A pallet chain runs along a rail and turns round a sprocket shaft just past the rail's end. This part carries the shaft's bearing from the rail's outer face. With the shaft axis as datum, the rail ends 94 mm back, its top is 56 mm above and its bottom 64 mm below. The bearing is a flange unit with two M12 bolts, level with the axis and 143.5 mm apart; the shaft's pull acts 24 mm outside its mounting face. It must slide 7 mm either way along the rail to tension the chain. The shaft is 40 mm thick and has to lift out upward with its sprockets on. Chains pull it toward the rail with up to 8 kN. The next section's shaft, with a like bearing, is 187 mm further on. Twelve go into each cell, on left and right hands; 720 a year.

A flat plate does this, and turned over it serves either hand. It is cut from 9.53 mm mild steel and welded to the rail.

- **Hold on the rail:** the plate reaches 190 mm back, so 96 mm of it overlaps the rail. It is 103 mm high and stays inside the rail's height, which leaves a ledge for the welds above and below.
- **Shaft opening:** a notch 60 mm wide, open at the top. The 40 mm shaft with 14 mm of travel needs 54.
- **Bolt slots:** 28 x 14 mm, for M12 with 7 mm either way.
- **Far end:** 91 mm past the axis, inside the 93 mm that is half the way to the next shaft.

The weakest place is at the slot next to the rail, where 89 mm of the height is left. The 8 kN act 29 mm outside the plate's middle and bend it with 230 N m: about 180 MPa, against a yield of 235.

CAD program (FreeCAD, mm):

```python
"""Bearing cheek."""

import math
import FreeCAD as App
import Part
from FreeCAD import Vector

X = Vector(1, 0, 0)
CLEARANCE = {3: 3.4, 4: 4.5, 5: 5.5, 6: 6.6, 8: 9, 10: 11, 12: 13.5, 16: 17.5, 20: 22, 24: 26}


def polar(r, degrees, z=0):
    return Vector(r * math.cos(math.radians(degrees)), r * math.sin(math.radians(degrees)), z)


def circle_of(d, count, z=0, first=0):
    return [polar(d / 2, first + 360 * k / count, z) for k in range(count)]


def rim(points):
    """A closed outline; a third number rounds that corner."""
    corners, edges, ends = [Vector(p[0], p[1], 0) for p in points], [], []
    for k, (p, c) in enumerate(zip(points, corners)):
        if len(p) < 3 or not p[2]:
            ends.append((c, None, c))
            continue
        u, v = (corners[k - 1] - c).normalize(), (corners[(k + 1) % len(points)] - c).normalize()
        half = math.acos(u.dot(v)) / 2
        ends.append((c + u * (p[2] / math.tan(half)), c + (u + v).normalize() * (p[2] / math.sin(half) - p[2]), c + v * (p[2] / math.tan(half))))
    for (a, middle, b), following in zip(ends, ends[1:] + ends[:1]):
        if middle is not None:
            edges.append(Part.Arc(a, middle, b).toShape())
        if (following[0] - b).Length > 1e-6:
            edges.append(Part.LineSegment(b, following[0]).toShape())
    return Part.Wire(edges)


def oblong(x0, x1, y0, y1, r=0):
    return [(x0, y0, r), (x1, y0, r), (x1, y1, r), (x0, y1, r)]


def raised(outline, z0, z1):
    """Extrudes an (x, y) outline from z0 to z1."""
    face = Part.Face(rim(outline))
    face.translate(Vector(0, 0, z0))
    return face.extrude(Vector(0, 0, z1 - z0))


PLATE_10 = 9.53
TAKE_UP = 7
OVAL_BOLTS = circle_of(143.5, 2)


def slots(spots, m, along, take_up=TAKE_UP):
    r = (CLEARANCE[m] + 0.5) / 2
    half = Vector(r, r, 0) + along * take_up
    return [oblong(p.x - half.x, p.x + half.x, p.y - half.y, p.y + half.y, r - 1) for p in spots]


CHEEK_OUTLINE = [(-190, -58, 6), (91, -58, 6), (91, 45, 6), (30, 45, 4), (30, -23, 20), (-30, -23, 20), (-30, 45, 4), (-190, 45, 6)]
thickness = PLATE_10
windows = slots(OVAL_BOLTS, 12, X)

piece = raised(CHEEK_OUTLINE, 0, thickness)
for window in windows:
    piece = piece.cut(raised(window, 0, thickness))

result = piece
Part.show(result)
```
